Two sensors look at the ground from under a quadcopter's nose, and this housing carries them. Use its middle as datum, x rearward, in mm. A flat bracket above closes its top from x = -4 rearward, and a camera's flat underside, level with the bracket's, closes the rest. The bracket takes two 2.2 tapping screws from below, at (0, ±37.5).

The rangefinder's body is 37 x 18.4 and 4.9 high, with 5 mm corners. Two barrels, 17.5 across, stick out below it at y = -24 and -5.5, joined by a bridge under 6 wide. The flow sensor is a board 14 long in y and 11 in x, centred at (-2.3, 24.7). Its 6 x 6 lens block reaches 3 below the board and must see out. The leads leave upward at (5, -12) and (5, 15).

Nothing heavier than 10 g sits in it. We need 300 a year, one for each aircraft, for dry use. Keep it within 24 wide and 90 long.

A shallow tray does it, printed in PETG with its floor on the bed; a mould isn't worth it for 300 a year.

The height follows from the rangefinder: a 1.6 mm floor plus its 4.9 mm body makes 6.5 mm, so the bracket above traps it without a screw. Its pocket has 0.2 mm of play a side, and the barrels pass the floor through 17.8 mm holes. At 22 mm wide, the walls beside it are 1.6 mm.

The flow sensor's board is glued on a seat 3 mm up, which brings its lens level with the underside. Its pocket runs on to y = 12.5, so that its lead can reach the way up.

The outline is 85 mm long, with a screw in each of its round ends. Their heads sink into 5.2 mm counterbores, 2 mm deep. The roofs of these rise in two steps of 0.2 mm, so that the printer can bridge them without support.

CAD program (build123d, mm):

```python
"""Sensor housing."""

import math
from build123d import *

CUT = Mode.SUBTRACT
SIDES = (-1, 1)
BRIDGE_H = 0.2
POD_X = 4
POD_L = 85
POD_W = 22
POD_H = 6.5
POD_WALL = 1.6
POD_SCREW_Y = 37.5
BARREL_YS = (-24, -5.5)
BARREL_D = 17.5
END_SLOT_W, END_SLOT_H, END_SLOT_Z, END_SLOT_DEPTH = 3.5, 1, 3.5, 1.5
RANGE_L, RANGE_W, RANGE_R, POCKET_PLAY = 37, 18.4, 5, 0.4  # the rangefinder's body
FLOW_X, FLOW_Y, FLOW_LENS, FLOW_SEAT, FLOW_L, FLOW_W = -2.3, 24.7, 6, 3, 14, 11
SHELF_SLOT_X = 9
SHELF_SLOT_YS = (-12, 15)


def block(x0, x1, y0, y1, z0, z1, mode=Mode.ADD):
    """A box between its six faces, in the part that is being built."""
    with Locations(((x0 + x1) / 2, (y0 + y1) / 2, (z0 + z1) / 2)):
        Box(abs(x1 - x0), abs(y1 - y0), abs(z1 - z0), mode=mode)


def disc(d, z0, z1, mode=Mode.ADD, at=((0, 0),)):
    """Upright cylinders between two heights, in the part that is being built."""
    with Locations(*[(x, y, (z0 + z1) / 2) for x, y in at]):
        Cylinder(d / 2, abs(z1 - z0), mode=mode)


def bridged_counterbores(hole, bore, seat, at):
    """Counterbores in a printed underside, in the part that is being built."""
    disc(bore, 0, seat, CUT, at)
    span = math.sqrt(bore ** 2 - hole ** 2) - 0.1
    for x, y in at:  # each roof is bridged as a slot, then as a square
        block(x - span / 2, x + span / 2, y - hole / 2, y + hole / 2, seat, seat + BRIDGE_H, CUT)
        block(x - hole / 2, x + hole / 2, y - hole / 2, y + hole / 2, seat, seat + 2 * BRIDGE_H, CUT)


screws = [(0, s * POD_SCREW_Y) for s in SIDES]
with BuildPart() as housing:
    with BuildSketch():
        SlotOverall(POD_L, POD_W, rotation=90)
    extrude(amount=POD_H)
    chamfer(housing.edges().group_by(Axis.Z)[0], 0.5)
    with BuildSketch(Plane.XY.offset(POD_WALL)), Locations((0, sum(BARREL_YS) / 2)):  # the rangefinder's pocket
        RectangleRounded(RANGE_W + POCKET_PLAY, RANGE_L + POCKET_PLAY, RANGE_R)
    extrude(amount=POD_H, mode=CUT)
    block(FLOW_X - (FLOW_W + POCKET_PLAY) / 2, SHELF_SLOT_X - POD_X + 2.5, SHELF_SLOT_YS[1] - 2.5, FLOW_Y + (FLOW_L + POCKET_PLAY) / 2, FLOW_SEAT, POD_H, CUT)  # pocket of the flow sensor and its lead
    disc(2.5, 0, POD_H, CUT, screws)
    bridged_counterbores(2.6, 5.2, 2, screws)
    disc(BARREL_D + 0.3, 0, POD_WALL, CUT, [(0, y) for y in BARREL_YS])
    block(-3, 3, *BARREL_YS, 0, POD_WALL, CUT)
    block(FLOW_X - FLOW_LENS / 2 - 0.2, FLOW_X + FLOW_LENS / 2 + 0.2, FLOW_Y - FLOW_LENS / 2 - 0.2, FLOW_Y + FLOW_LENS / 2 + 0.2, 0, FLOW_SEAT, CUT)
    block(-END_SLOT_W / 2, END_SLOT_W / 2, POD_L / 2 - END_SLOT_DEPTH, POD_L / 2, END_SLOT_Z, END_SLOT_Z + END_SLOT_H, CUT)

result = housing.part
```
